Design the shaft that carries and turns the drive wheel of a 1,500 kg pallet truck. Positions are along the axis from the wheel's mid-plane.

1. Wheel: 12 mm web centred on 0, bore 40, five holes for M10 on a 66 circle.
2. Gear case: its face is at 21, with a seal for a 35 mm shaft from 21 to 28.
3. Roller bearing 30 x 62 x 16, from 30 to 46.
4. Gear with a 30 mm bore, from 46 to 104, driven by a key 8 x 7 x 40.
5. Support ring from 104 to 106, then a ball bearing 25 x 47 x 12 to 118, which must be held endwise on the shaft.
6. The lid's pocket ends at 122.5.

The wheel brings 6 kN across the shaft and 290 N m in either direction when the brake drops. The inside runs in oil, the outside in floor dust. We need 200 a year.

Every seat steps down from the wheel toward the far end, so everything inside the case slides on from one side: 35 for the seal, 30 for the main bearing and gear, 25 for the last bearing. Flange and shank are one turned piece. The 88 x 12 flange takes five tapped M10 holes, and a 39.95 nose centres the wheel.

The keyseat is the weakest place. At its start, 58 from the wheel, bending has fallen from 228 to 166 N m. Counted as a 26 mm round, with 290 N m of torque, the section sees about 175 MPa, and some 10 more from the braking and tooth forces. Quenched and tempered 42CrMo4 carries that with a wide margin.

The same steel takes induction hardening on the seal's track, where dust would otherwise wear a groove. Bearing and gear seats are ground to 0.01 oversize for a tight fit. A circlip groove at 118 holds the last bearing, and the shaft ends at 121.5, inside the pocket.

CAD program (CadQuery, mm):

```python
"""Output shaft."""

import cadquery as cq

WHEEL_WEB = 12
WHEEL_PILOT = 40
WHEEL_PCD = 66
CASE_RIM = 106
NJ206 = (30, 62, 16)
B6005 = (25, 47, 12)
SEAL_D = 35
FLANGE_D, FLANGE_W, MAIN_W, SHAFT_END = 88, 18, 30, 121.5
FINAL_W = (80, 104)
FINAL_KEY = (8, 7, 40, 4)
TIGHT, PLAY = 0.01, 0.05  # a bearing's or gear's seat, k5; the nose in the wheel's bore, f7
CLIPS = {10: (1, 9.6, 3.3), 14: (1, 13.4, 3.5), 20: (1.2, 19, 4), 25: (1.2, 23.9, 4.4)}  # DIN 471: thickness, groove, lug


def solid(profile):
    """A body of revolution about z from its (diameter, z) corners."""
    points = [(0, profile[0][1]), *[(d / 2, z) for d, z in profile], (0, profile[-1][1])]
    return cq.Workplane("XZ").polyline(points).close().revolve(360, (0, 0, 0), (0, 1, 0))


def key_seat(key, shaft, middle):
    """The plane of a keyseat's floor, on the +x side of a shaft along z."""
    return cq.Plane(origin=(shaft / 2 - key[3], 0, middle), xDir=(0, 0, 1), normal=(1, 0, 0))


FINAL_SEAT = key_seat(FINAL_KEY, NJ206[0], (MAIN_W + NJ206[2] + FINAL_W[1]) / 2 + 3)
OUTPUT_CLIP = CASE_RIM + B6005[2]
OUTPUT_NOSE = [(WHEEL_PILOT - 2, 2 - WHEEL_WEB / 2), (WHEEL_PILOT - PLAY, 3 - WHEEL_WEB / 2), (WHEEL_PILOT - PLAY, WHEEL_WEB / 2), (FLANGE_D, WHEEL_WEB / 2), (FLANGE_D, FLANGE_W)]
OUTPUT_SHANK = [(SEAL_D, FLANGE_W), (SEAL_D, MAIN_W - 2), (SEAL_D - 1.5, MAIN_W), (NJ206[0] + TIGHT, MAIN_W), (NJ206[0] + TIGHT, FINAL_W[1] - 1.2), (NJ206[0] - 1, FINAL_W[1] - 0.2), (B6005[0] + TIGHT, FINAL_W[1] - 0.2), (B6005[0] + TIGHT, SHAFT_END - 1), (B6005[0] - 1, SHAFT_END)]

t, groove, _ = CLIPS[B6005[0]]
clip_groove = (
    cq.Workplane("XY", origin=(0, 0, OUTPUT_CLIP))
    .circle(NJ206[0] / 2)
    .circle(groove / 2)
    .extrude(t + 0.1)
)
keyseat = cq.Workplane(FINAL_SEAT).slot2D(FINAL_KEY[2], FINAL_KEY[0]).extrude(FINAL_KEY[1])

result = (
    solid(OUTPUT_NOSE + OUTPUT_SHANK)
    .cut(clip_groove)
    .cut(keyseat)
    .copyWorkplane(cq.Workplane("XY", origin=(0, 0, FLANGE_W)))
    .polarArray(WHEEL_PCD / 2, 0, 360, 5)
    .hole(10)
)
```
